Cables rise through the middle of a robot's turning joint. A fixed tube has to keep them away from the gears and the oil round them.

Heights are from the underside of the base plate:
- The plate is 25 mm thick, with a 70 mm bore and three M5 threads in its underside on an 88 mm circle. An oil fitting leaves a free circle of 106 mm there.
- Above it, a reducer's input with a 74 mm bore spins round the tube at up to 1,050 rpm.
- A 70 mm lip seal in the turning frame sits from 172.5 to 182.5 mm. It swings ±182° round the tube.
- The cable room's floor is at 189 mm.
- Nine cables and hoses, together 48 mm across, twist inside and must not chafe. Push-in bushes for the mouths take 3 mm of wall all round.
- Oil must not pass at the plate or at the seal.
- 50 a year.

The tube is squeezed between the cable bundle and the spinning bore. An outside of 69.96 mm fits the plate and the lip seal, and leaves 2 mm to the reducer's input. A bore of 62 mm leaves 56 mm inside the bushes, so the 48 mm bundle can move. The wall is then 4 mm.

It is turned from hollow C45 bar. Steel allows a hardened and ground land where the lip seal rubs, which aluminium wouldn't.

A flange, 104 mm across and 6 mm thick, bears on the plate's underside with three M5 screws and stays 1 mm inside the free circle. At 11 mm above it a groove holds a 2 mm O-ring inside the plate's bore, and 2.5 mm of wall remains under it. The tube ends at 190 mm, just above the cable room's floor. The edges of the flange and of the bore are chamfered by 1 mm. At the upper end's outside that is too little for the lip seal: the tube goes in from below, against the lip, and such a chamfer would make its end only 2 mm smaller across, where a 70 mm seal asks for about 4 mm. The edge could cut the lip or fold it back, and oil would then pass. So the upper end has a lead-in 2 mm deep and 5 mm long, polished smooth, which starts at 185 mm, clear above the seal. A face 1 mm wide remains at the tip for the upper bush's collar to rest on. That collar is 69 mm across and would meet the lip ahead of the lead-in, so the upper bush is pushed in only once the tube is through the seal. It goes in through the cable room's 86 x 36 mm window, before the cables.

CAD program (CadQuery, mm):

```python
"""Cable tube."""

import cadquery as cq

PLAY = 0.04  # comes off a spigot that is pushed home by hand
CLEARANCE = {3: 3.4, 4: 4.5, 5: 5.5, 6: 6.6, 8: 9, 10: 11, 12: 13.5}
TUBE_SEAL_BORE = 70
SQUEEZED, GROOVE_WIDTH = {2: 1.5, 3: 2.5}, 1.3  # an O-ring's cord and the depth of its groove; the groove's width in cords

BASE_SEAT = 85
BASE_PLATE = 25
CABLE_TUBE_BORE, CABLE_TUBE_FLANGE, CABLE_TUBE_GROOVE = 62, (104, 6), 11
CABLE_TUBE_HOLES = (44, 3, 5, -90)  # radius, count, screw, start
CABLE_TUBE_LEAD = (2, 5)  # depth and length of the upper end's lead-in, polished smooth: the tube goes in against the seal's lip
ROOM_FLOOR = 249

CABLE_TUBE_LENGTH = ROOM_FLOOR + 1 - (BASE_SEAT - BASE_PLATE)

length = CABLE_TUBE_LENGTH
edge = 1  # chamfer of the turned corners
flange, thickness = CABLE_TUBE_FLANGE[0] / 2, CABLE_TUBE_FLANGE[1]
bore = CABLE_TUBE_BORE / 2
outside = (TUBE_SEAL_BORE - PLAY) / 2
floor = TUBE_SEAL_BORE / 2 - SQUEEZED[2]
start, end = CABLE_TUBE_GROOVE - GROOVE_WIDTH, CABLE_TUBE_GROOVE + GROOVE_WIDTH
depth, lead = CABLE_TUBE_LEAD

# The section (radius, z), revolved about z
tube = (
    cq.Workplane("XZ")
    .polyline([
        (bore + edge, -thickness),
        (flange - edge, -thickness),
        (flange, -thickness + edge),
        (flange, -edge),
        (flange - edge, 0),
        (outside, 0),
        (outside, start),
        (floor, start),
        (floor, end),
        (outside, end),
        (outside, length - lead),
        (outside - depth, length),
        (bore + edge, length),
        (bore, length - edge),
        (bore, -thickness + edge),
    ])
    .close()
    .revolve(360, (0, 0), (0, 1))
)

# Clearance holes through the flange
radius, count, screw, first = CABLE_TUBE_HOLES
holes = (
    cq.Workplane("XY", origin=(0, 0, -thickness))
    .polarArray(radius, first, 360, count)
    .circle(CLEARANCE[screw] / 2)
    .extrude(thickness)
)

result = tube.cut(holes)
```
